We need the housing tube of the control unit, the top unit of a stackable battery tower. In mm; lengths count from its middle, heights from the roof below.

- Ends: a sealing plate on eight M5 screws, ±75 and ±139.5 across, 11 and 164.5 high. Covers begin 278 out, after a seam of 1, and stand 0.5 proud; they are 298 deep, 1.5 to 174 high.
- Inside: a sheet chassis, 550 x 288 x 1.5, slides in, underside at 16.5, screw ends below.
- Floor: connector collar 36 x 96, 228 to the right, play 0.5; four countersunk 3.9 screws at ±17, ±58 round it. A 3 mm sponge ring underneath is squeezed to 2.
- Front: 22 mm button, 240.5 left, 139 high.
- Rear: two M6 rivet nuts, bodies 9, at ±100, 105 high. Against tipping they hold (360 - 237) N·m / 1.37 m = 90 N.

Outdoors, IP55; 50,000 a year.

End plates, a sliding chassis and a connector all fasten to this tube, so I extrude it in 6063-T6. One section gives screw ports, rails and guide lips, which a folded box would need added. Sawn 554 mm long, it leaves each cover its 1 mm seam.

- **Runners.** Two runners stand 2 mm proud of the floor. They carry the unit and set the sponge ring's 2 mm. They lie under the corner ports, where the section is thickest.
- **Ports.** All eight are extruded solid, then drilled and tapped M5 at each end in one jig, so the hole pattern doesn't follow the extrusion's scatter.
- **Rails.** The tops of the lower ports lie at 16.5 mm and carry the chassis. That leaves 11 mm above the floor for its screw ends. Lips 1 mm over the chassis guide it in.
- **Walls** are 3.5 mm thick; the connector's 1.5 mm countersinks leave 2 mm of metal.
- **Openings.** The floor window is 37 x 97 mm, the button's hole 22.3 mm.

CAD program (CadQuery, mm):

```python
"""Control shell."""

import cadquery as cq

CONTROL_H = 173.5
GAP = 2  # the dark seam between two units
CLEAR = {3: 3.4, 4: 4.5, 5: 5.5, 6: 6.6, 8: 9, 10: 11}  # clearance holes
TAPPER_HEAD = 7.5
SHELL_L, SHELL_D, SHELL_R = 554, 297, 5
WALL = 3.5
PORT_IN, PORT_Y, PORT_BOSS = 9, 75, 11  # screw ports; the lower four are the rails of the tray, that is, the chassis
PORT_BORE, PORT_DRILL, PORT_TAP = 4.2, 18, 15  # extruded solid; one jig drills and taps each end M5, to the plates' pattern
RUNNER_Y, RUNNER_W = 139, 6  # the runners that a unit stands on
LIP_W, LIP_T, LIP_PLAY = 8, 3, 1  # lips that guide the tray as it slides in
LINK_X = 228  # the connector's middle
FLANGE_SCREW = (17, 58)
COLLAR = (36, 96, 6)
COLLAR_PLAY = 0.5
TRAY_T = 1.5
RAIL_Z = GAP + PORT_IN + PORT_BOSS / 2
TRAY_Z = RAIL_Z + TRAY_T
BUTTON_X = -240.5
BUTTON_Z = 139
BUTTON_HOLE = 22.3
ANGLE_SCREW_X = 100
ANGLE_Z = 105
RIVET_HOLE = 9


def pair(x, y=0):
    return [(-x, y), (x, y)]


def end_plane():
    """The left end of the shell, looking along its length."""
    return cq.Workplane("YZ", origin=(-SHELL_L / 2, 0, 0))


def bars(w, h, r, at):
    """Rounded bars over the whole length of the shell, centred on each (y, z)."""
    return end_plane().pushPoints(at).rect(w, h).extrude(SHELL_L).edges("|X").fillet(r)


middle, inner = (CONTROL_H + GAP) / 2, SHELL_D / 2 - WALL
side, low, high = SHELL_D / 2 - PORT_IN, GAP + PORT_IN, CONTROL_H - PORT_IN

# Ports in the corners, the floor and the roof
screw_ports = pair(side, low) + pair(side, high) + pair(PORT_Y, low) + pair(PORT_Y, high)

# The extrusion; each port's boss reaches 2 further into the wall behind it
cavity = end_plane().center(0, middle).rect(2 * inner, CONTROL_H - GAP - 2 * WALL).extrude(SHELL_L)
shell = (
    bars(SHELL_D, CONTROL_H - GAP, SHELL_R, [(0, middle)])
    .cut(cavity)
    .union(bars(RUNNER_W, 2 * GAP, 0.8, pair(RUNNER_Y, GAP)))
    .union(bars(LIP_W + 2, LIP_T, 1, pair(inner - LIP_W / 2 + 1, TRAY_Z + LIP_PLAY + LIP_T / 2)))
    .union(bars(PORT_BOSS + 2, PORT_BOSS + 2, 2, pair(side + 1, low - 1) + pair(side + 1, high + 1)))
    .union(bars(PORT_BOSS, PORT_BOSS + 2, 2, pair(PORT_Y, low - 1) + pair(PORT_Y, high + 1)))
)

# Drilled and tapped ports at both ends
for d, deep in ((PORT_BORE, PORT_DRILL), (5, PORT_TAP)):
    holes = end_plane().pushPoints(screw_ports).circle(d / 2).extrude(deep)
    shell = shell.cut(holes).cut(holes.mirror("YZ"))

# The window and four countersunk holes for one half of the stack connector
window = (
    cq.Workplane("XY", origin=(LINK_X, 0, GAP))
    .rect(COLLAR[0] + 2 * COLLAR_PLAY, COLLAR[1] + 2 * COLLAR_PLAY)
    .extrude(WALL)
    .edges("|Z")
    .fillet(COLLAR[2] + COLLAR_PLAY)
)
underside = cq.Workplane(cq.Plane(origin=(LINK_X, 0, GAP), xDir=(1, 0, 0), normal=(0, 0, -1)))
shell = (
    shell.cut(window)
    .copyWorkplane(underside)
    .rarray(2 * FLANGE_SCREW[0], 2 * FLANGE_SCREW[1], 2, 2)
    .cskHole(CLEAR[4], TAPPER_HEAD, 90, depth=WALL)
)

# Button hole in the front wall, rivet holes in the back wall
button = (
    cq.Workplane("XZ", origin=(0, -SHELL_D / 2, 0))
    .center(BUTTON_X, BUTTON_Z)
    .circle(BUTTON_HOLE / 2)
    .extrude(-WALL)
)
rivets = (
    cq.Workplane("XZ", origin=(0, SHELL_D / 2, 0))
    .pushPoints(pair(ANGLE_SCREW_X, ANGLE_Z))
    .circle(RIVET_HOLE / 2)
    .extrude(WALL)
)

result = shell.cut(button).cut(rivets)
```
